When a wafer pod closes, the cassette inside should be pressed on the floor with about 10 N, so that it doesn't rattle. This part does that from the roof. The roof offers two downward-facing bosses, 180 mm apart, with plain 6 mm bores 9 mm deep; their faces are 14.5 mm above the cassette's top when the pod is shut. The cassette rises straight up and touches the part near the middle. It works in the wafers' air, so no grease, metal or wear dust is allowed. It is replaced once a year by hand, and 5,000 pods are built a year.

A part that is pulled out yearly and may hold no metal can be its own spring and its own fastener. It is one strip, 14 mm wide and 3 mm thick, bowed 8 mm downward between its ends. The bow's lowest part would lie 3 mm below the cassette's top, so closing the pod bends it back by that much. The 10 N is an estimate that needs a test.

Two posts go up into the roof's bores. Each has six small ribs, 6.5 mm across in a 6 mm bore, which are crushed as the post is pressed in and grip it until it is pulled out. Hollow posts keep the wall even and take a driving tool from below.

PFA is clean and slippery against the cassette, and it can be injection moulded. The mould's parting follows the bow.

The part in build123d (millimetres):

```python
"""Cassette hold-down. A bowed strip that presses the cassette on the pod's floor, which is its door.

Drawn the way up it is fitted. z = 0 is the underside of its two ends, 5 mm above the cassette's top;
DOOR_H, HOLD_Z and POST_SEAT_Z are heights above the pod's base.
"""

from math import radians, tan
from build123d import *

DRAFT = 1
PRESS = 0.06  # a pressed post over its bore; its ribs stand out further
DOOR_H = 19
CASSETTE_H = 203
HOLD_X = 90
HOLD_Z = 227
HOLD_W = 14
HOLD_T = 3
HOLD_FLAT_X = 15
HOLD_PRELOAD = 3  # by which the top of a cassette bends it back
HOLD_BOW = HOLD_Z - DOOR_H - CASSETTE_H + HOLD_PRELOAD
POST_D, POST_LENGTH, POST_SEAT_Z, POST_RIB = 6, 8, 236.5, 0.25
CUT = Mode.SUBTRACT


def boss(d, start, end, draft=DRAFT, mode=Mode.ADD):
    """A drafted boss or recess."""
    height, plane = abs(end - start), Plane((0, 0, start), z_dir=(0, 0, end - start))
    add(Solid.make_cone(d / 2, d / 2 - height * tan(radians(draft)), height, plane), mode=mode)


def pin(d, start, end, mode=Mode.ADD):
    """A straight pin or pin hole."""
    add(Solid.make_cylinder(d / 2, abs(end - start), Plane.XY.offset(min(start, end))), mode=mode)


def hold_down_midline():
    """Along the strip: two flat ends, and the bow between them."""
    half = [(HOLD_X + HOLD_W, HOLD_T / 2), (HOLD_X - HOLD_W, HOLD_T / 2), (HOLD_FLAT_X, HOLD_T / 2 - HOLD_BOW)]
    return [(-x, z) for x, z in half] + half[::-1]


seat = POST_SEAT_Z - HOLD_Z
with BuildPart() as strip:
    with BuildSketch(Plane.XZ):
        with BuildLine():
            FilletPolyline(*hold_down_midline(), radius=80)
            offset(amount=HOLD_T / 2)
        make_face()
    extrude(amount=HOLD_W, both=True)
    with BuildSketch():
        SlotCenterToCenter(2 * HOLD_X, HOLD_W)
    extrude(amount=2 * HOLD_BOW, both=True, mode=Mode.INTERSECT)
    with GridLocations(2 * HOLD_X, 0, 2, 1):
        boss(POST_D + 3, HOLD_T, seat)
        pin(POST_D + PRESS, seat, seat + POST_LENGTH)
    chamfer(strip.edges().group_by(Axis.Z)[-1], 0.6)
    with GridLocations(2 * HOLD_X, 0, 2, 1), PolarLocations(POST_D / 2 + POST_RIB - 0.5, 6):  # ribs that are crushed in the roof's bosses
        pin(1, seat, seat + POST_LENGTH - 2)
        boss(1, seat + POST_LENGTH - 2, seat + POST_LENGTH - 1, 20)
    with GridLocations(2 * HOLD_X, 0, 2, 1):  # sockets for the driving tool
        boss(3.2, 0, seat + POST_LENGTH - 2, mode=CUT)

result = strip.part
```
